We need a cover for the main motor on a painting robot's turret. Take x rearward from the turret's upright axis and heights from the floor.

It sits on a flat rim at height 262, over a rubber gasket that squeezes to 0.8 mm. The rim is 144 wide and ends at x = 149, bowed out 1.5 mm in the middle. Four M5 threads wait at x = 0 and 116, 65 mm to each side.

In front stands a cast wall, its face at x = −94, 144 wide up to 306 and sloping in to 96 wide at 374. A 6 mm foam strip on that wall must be pressed to 4 mm. On one side a stop lug for the robot's arm reaches back from the wall to about x = −67, at heights from 275 to 355; it keeps 2 mm outside the wall's outline and so overhangs the slope.

Inside, the motor's axis is at x = 67.5. Its body is 100 square up to 327, then 64 across up to 353, with cables beside it. The hood carries no load but knocks, must keep out water jets and paint, and comes off for repairs. Yearly need: 300.

Three hundred a year don't pay for a die, so the hood is sand-cast in A356, rim up, with a 4.5 mm wall, which thins to 3.9 mm in the middle of the back, just under the roof. Rim and open front are the only sealing faces, and both are milled flat.

The front ends at x = −90, which leaves the 4 mm that the foam needs; the foam takes up the scatter of the cast wall. The section follows that wall: upright sides to 309, then sloping in to 96 wide at 374. The inside top is near 369, about 16 mm over the motor. The back leans in and bulges by 8 mm at the top. To come off, the hood is first drawn back 30 mm, clear of the stop lug, and then lifted.

An outside flange would make the hood wider than its seat. Instead, four open grooves of 8 mm radius run down the sides to screw seats 9 mm above the rim, so a straight key reaches each M5 from above. The wall follows the grooves inside and is about 4 mm thick there. Draft of 1.2° on the sides lets the pattern out.

The model, in CadQuery:

```python
"""Hood. x runs rearward from the turret's axis; z = 0 is the hood's own rim, which lies 262.8 above the floor, on the squeezed gasket."""

import math
import cadquery as cq

DRAFT = 1.2
SQUEEZED = 0.8
SHELL = 4.5  # wall of the cast covers
BLEND, SMALL_BLEND = 4, 2  # radii of cast edges and roots
PAST = 25  # by which a cored room runs out of its casting
CLEARANCE = {3: 3.4, 4: 4.5, 5: 5.5, 6: 6.6, 8: 9, 10: 11}
HOOD_FRONT, HOOD_REAR, HOOD_HALF = -90, 149, 72
HOOD_JOINT, HOOD_EAVES, HOOD_TOP, HOOD_TOP_REAR, HOOD_TOP_HALF = 262, 309, 374, 128, 48
HOOD_SCREW_X, HOOD_SCREW_Y = (0, 116), 65
HOOD_BOWS = (1.5, 8)  # by which its back bulges, at the rim and at the top
GROOVE_R, GROOVE_FLOOR, GROOVE_BLEND = 8, 9, 1.5
SLOPE = math.tan(math.radians(DRAFT))


def stack(*levels):
    """A body with straight flanks through (height, outline) levels."""
    outlines = [outline.moved(cq.Location((0, 0, z))) for z, outline in levels]
    return cq.Workplane("XY").placeSketch(*outlines).loft(ruled=True)


def screw_groove(x, y, top, grow=0, floor=GROOVE_FLOOR):
    """The open groove that lets a key down the side of a cover to its screw."""
    low = GROOVE_R + grow
    high = low + (top - floor) * SLOPE
    return (
        cq.Workplane("XY", origin=(x, y + math.copysign(15, y), floor))
        .slot2D(30 + 2 * low, 2 * low, 90)
        .workplane(offset=top - floor)
        .slot2D(30 + 2 * high, 2 * high, 90)
        .loft(ruled=True)
    )


HOOD_SPOTS = [(x, side * HOOD_SCREW_Y) for x in HOOD_SCREW_X for side in (-1, 1)]
HOOD_RIM = HOOD_JOINT + SQUEEZED


def hood_plan(rear, half, bow, grow=0):
    front, rear, half = HOOD_FRONT - PAST - grow, rear + grow, half + grow
    return (
        cq.Sketch()
        .segment((rear, half), (front, half))
        .segment((front, half), (front, -half))
        .segment((front, -half), (rear, -half))
        .arc((rear, -half), (rear + bow, 0), (rear, half))
        .assemble()
        .vertices()
        .fillet(BLEND if grow else BLEND + SMALL_BLEND)
        .reset()
    )


def groove_rim(x, y):
    """Picks the edges where a groove's wall breaks out through the hood's side."""
    def picked(edge):
        c = edge.Center()
        out = c.y * math.copysign(1, y)
        return (
            abs(c.x - x) < 12
            and GROOVE_FLOOR + 1 < c.z < 100
            and out > 52
            and abs(out - HOOD_SCREW_Y) > 1  # not the seams within the wall
        )
    return picked


def hood_shell():
    eaves, top, (low, high) = HOOD_EAVES - HOOD_RIM, HOOD_TOP - HOOD_RIM, HOOD_BOWS

    room = stack(
        (-1, hood_plan(HOOD_REAR, HOOD_HALF, low, -SHELL)),
        (eaves - 1, hood_plan(HOOD_REAR, HOOD_HALF, low, -SHELL - eaves * SLOPE)),
        (top - SHELL, hood_plan(HOOD_TOP_REAR, HOOD_TOP_HALF, high, 1.5 - SHELL)),
    )
    for x, y in HOOD_SPOTS:
        room = room.cut(screw_groove(x, y, top, SHELL - 0.5, -2))

    hood = stack(
        (0, hood_plan(HOOD_REAR, HOOD_HALF, low)),
        (eaves, hood_plan(HOOD_REAR - eaves * SLOPE, HOOD_HALF - eaves * SLOPE, low)),
        (top, hood_plan(HOOD_TOP_REAR, HOOD_TOP_HALF, high)),
    )
    hood = hood.faces(">Z").edges().fillet(4)
    for x, y in HOOD_SPOTS:
        hood = hood.cut(screw_groove(x, y, top))
        hood = hood.edges().filter(groove_rim(x, y)).fillet(GROOVE_BLEND)
    hood = hood.cut(room)

    # open front
    front = cq.Workplane("XY", origin=(HOOD_FRONT - PAST, 0, top / 2)).box(2 * PAST, 4 * HOOD_HALF, 2 * top)
    return hood.cut(front)


def make_hood():
    screws = cq.Workplane("XY").pushPoints(HOOD_SPOTS).circle(CLEARANCE[5] / 2).extrude(GROOVE_FLOOR)
    return hood_shell().cut(screws)


result = make_hood()
```
